- Links the yaw motor of a camera gimbal to the roll motor behind the camera.
- Datum: where the upright yaw axis meets the level roll axis; y back, z up.
- Yaw hub: face at z = 77.5, 12 mm pilot, four M2.5 on an 18 mm circle.
- Roll motor's base: face at y = 82, 33 mm pilot, four M2.5 on a 38.5 mm circle. The motor lies in front of that face.
- The two faces must be square to each other.
- Camera and yoke, 0.6 kg centred within 10 mm of the yaw axis, hang from the roll motor; a landing doubles their weight. They sweep up to z = 68 and back to y = 72.
- Two covers fasten to its flanks at y = 40, z = 73 and y = 86.5, z = 37.
- 400 a year; outdoors under covers.

The faces stand at a right angle about 80 mm from the axes' crossing, so the link is a bent bar with a seat at each end. Milled from solid, nearly all of the block would become chips. Cast in aluminium by lost wax, only the seats, pilots, screw holes and threads need cutting.

The bar is 12 × 8 mm. A 2 g landing gives 11.8 N × 86.5 mm = 1 N m in its upright part, about 8 MPa, and about 17 MPa just above the ring, where it thins to 4.8 mm, and to 3.5 mm in the flare that widens it from 12 to 22 mm. Cast aluminium bears far more, so it is sized for stiffness. Its top run stays above z = 69, clear of the camera, and a bevel takes the corner.

The yaw end is a 25 mm ear, the roll end a 45 mm ring, both 4 mm thick. Their faces stand 0.5 mm proud of the bar, so the cutter touches nothing else. The ear is milled first and then seats the frame for the ring, which makes them square. M2.5 threads 5.5 mm deep in each flank hold the covers.

The model, in build123d:

```python
"""Yaw frame."""

import math
from functools import cache
from build123d import *

ADD = Mode.ADD
CUT = Mode.SUBTRACT
SIDES = (1, -1)
CLEAR = {2: 2.4, 2.2: 2.6, 2.5: 2.9, 3: 3.4}
HANGER_Z = 99
DRIVE_H = 21.5
BASE_BOLTS = 38.5
HUB_BOLTS = 18
BASE_PILOT = 33
HUB_PILOT = 12
EAR_D, EAR_T, EAR_PROUD, ROLL_RING_D = 25, 4, 0.5, 45  # the frame's machined faces stand proud of its bar
YOKE_BACK = 56.5
YAW_TOP = HANGER_Z - DRIVE_H
YAW_BACK = YOKE_BACK + EAR_T + DRIVE_H
YAW_BEVEL = 32
YAW_BAR_W = 12
YAW_BAR_T = 8


def tan(degrees):
    return math.tan(math.radians(degrees))


def polar(r, degrees):
    return r * math.cos(math.radians(degrees)), r * math.sin(math.radians(degrees))


def ring_of(diameter, count=4, start=45):
    return [polar(diameter / 2, start + k * 360 / count) for k in range(count)]


def anticlockwise(corners):
    corners = [(*c, 0)[:3] for c in corners]
    return corners if sum(a[0] * b[1] - b[0] * a[1] for a, b in zip(corners, corners[1:] + corners[:1])) > 0 else corners[::-1]


def bends(corners):
    """Each corner with its blend radius, the ways in and out, and the angle turned there."""
    corners = anticlockwise(corners)
    for before, (x, y, r), after in zip(corners[-1:] + corners, corners, corners[1:] + corners[:1]):
        here = Vector(x, y)
        into, out = (here - Vector(*before[:2])).normalized(), (Vector(*after[:2]) - here).normalized()
        yield here, r, into, out, math.atan2(into.cross(out).Z, into.dot(out))


def outline(corners):
    """A face from corners (x, y) or (x, y, blend radius)."""
    blends = []
    for here, r, into, out, turn in bends(corners):
        reach = r * abs(math.tan(turn / 2))
        middle = here + (out - into).normalized() * r * (1 / math.cos(turn / 2) - 1) if r else here
        blends.append((here - into * reach, middle, here + out * reach))
    edges = []
    for (start, middle, end), following in zip(blends, blends[1:] + blends[:1]):
        if (end - start).length > 1e-6:
            edges.append(Edge.make_three_point_arc(start, middle, end))
        edges.append(Edge.make_line(end, following[0]))
    return Face(Wire(edges))


def inset(corners, by):
    """The outline with every side moved inward."""
    moved = []
    for here, r, into, out, turn in bends(corners):
        p = here + Vector(-into.Y - out.Y, into.X + out.X) * (by / (1 + math.cos(turn)))
        moved.append((p.X, p.Y, r and max(r - by * math.copysign(1, turn), 0.2)))
    return moved


class Slab(BasePartObject):
    """An outline drawn out from level a to level b of a plane, narrowing by its draft."""

    def __init__(self, corners, a, b, draft=0, on=Plane.XY, mode=ADD):
        first = outline(corners).moved(Pos(0, 0, a))
        if draft:
            last = outline(inset(corners, abs(b - a) * tan(draft))).moved(Pos(0, 0, b))
            solid = Solid.make_loft([first.outer_wire(), last.outer_wire()], ruled=True)
        else:
            solid = Solid.extrude(first, (0, 0, b - a))
        super().__init__(solid.moved(on.location), mode=mode)


class Peg(BasePartObject):
    """A boss or hole of diameter d at level a, narrowing by its draft toward level b."""

    def __init__(self, d, a, b, draft=0, at=(0, 0), on=Plane.XY, mode=ADD):
        foot, h = Plane((*at, a), z_dir=(0, 0, b - a)), abs(b - a)
        solid = Solid.make_cone(d / 2, d / 2 - h * tan(draft), h, foot) if draft else Solid.make_cylinder(d / 2, h, foot)
        super().__init__(solid.moved(on.location), mode=mode)


ALONG_X, SIDE_VIEW = Plane.YZ, Plane.XZ  # outlines in (y, z) with levels in x; outlines in (x, z) with levels in -y
ALONG_Y = Plane.ZX  # outlines in (z, x) with levels in y
YAW_EAR, YAW_RING = Plane.XY.offset(YAW_TOP), ALONG_Y.offset(YAW_BACK).reverse()
YAW_BAR_SCREWS = [(40, YAW_TOP - EAR_PROUD - YAW_BAR_T / 2), (YAW_BACK + EAR_PROUD + YAW_BAR_T / 2, 37)]  # (y, z); they hold the covers
YAW_BAR_THREAD = 5.5


@cache
def yaw_casting(stock=0):
    front, top = YAW_BACK + EAR_PROUD, YAW_TOP - EAR_PROUD
    back, under, knee = front + YAW_BAR_T, top - YAW_BAR_T, YAW_BAR_T * tan(22.5)
    side = [(front, 19), (YAW_BACK + EAR_T, 19), (back, 31, 10), (back, top - YAW_BEVEL, 18), (back - YAW_BEVEL, top, 18), (9, top), (9, YAW_TOP - EAR_T), (12, YAW_TOP - EAR_T, 4), (28, under, 10),
            (back - YAW_BEVEL - knee, under, 18 - YAW_BAR_T), (front, top - YAW_BEVEL - knee, 18 - YAW_BAR_T)]
    with BuildPart() as frame:
        Slab(side, -YAW_BAR_W / 2, YAW_BAR_W / 2, on=ALONG_X)
        Peg(EAR_D, -EAR_T, stock, on=YAW_EAR)
        Peg(ROLL_RING_D, -EAR_T, stock, on=YAW_RING)
        Slab([(-16, 15), (16, 15), (YAW_BAR_W / 2, 30), (-YAW_BAR_W / 2, 30)], -front, -YAW_BACK - EAR_T, on=SIDE_VIEW)
        Peg(BASE_PILOT - 2 * stock, -EAR_T, stock, on=YAW_RING, mode=CUT)
    return frame.part


@cache
def make_yaw_frame():
    with BuildPart() as frame:
        add(yaw_casting())
        Peg(HUB_PILOT, -EAR_T, 0, on=YAW_EAR, mode=CUT)
        for seat, bolts in ((YAW_EAR, HUB_BOLTS), (YAW_RING, BASE_BOLTS)):
            for at in ring_of(bolts):
                Peg(CLEAR[2.5], -EAR_T, 0, at=at, on=seat, mode=CUT)
        for at in YAW_BAR_SCREWS:
            Peg(2.05, -YAW_BAR_W / 2, YAW_BAR_W / 2, at=at, on=ALONG_X, mode=CUT)
            for s in SIDES:
                Peg(2.5, s * YAW_BAR_W / 2, s * (YAW_BAR_W / 2 - YAW_BAR_THREAD), at=at, on=ALONG_X, mode=CUT)
    return frame.part


result = make_yaw_frame()
```
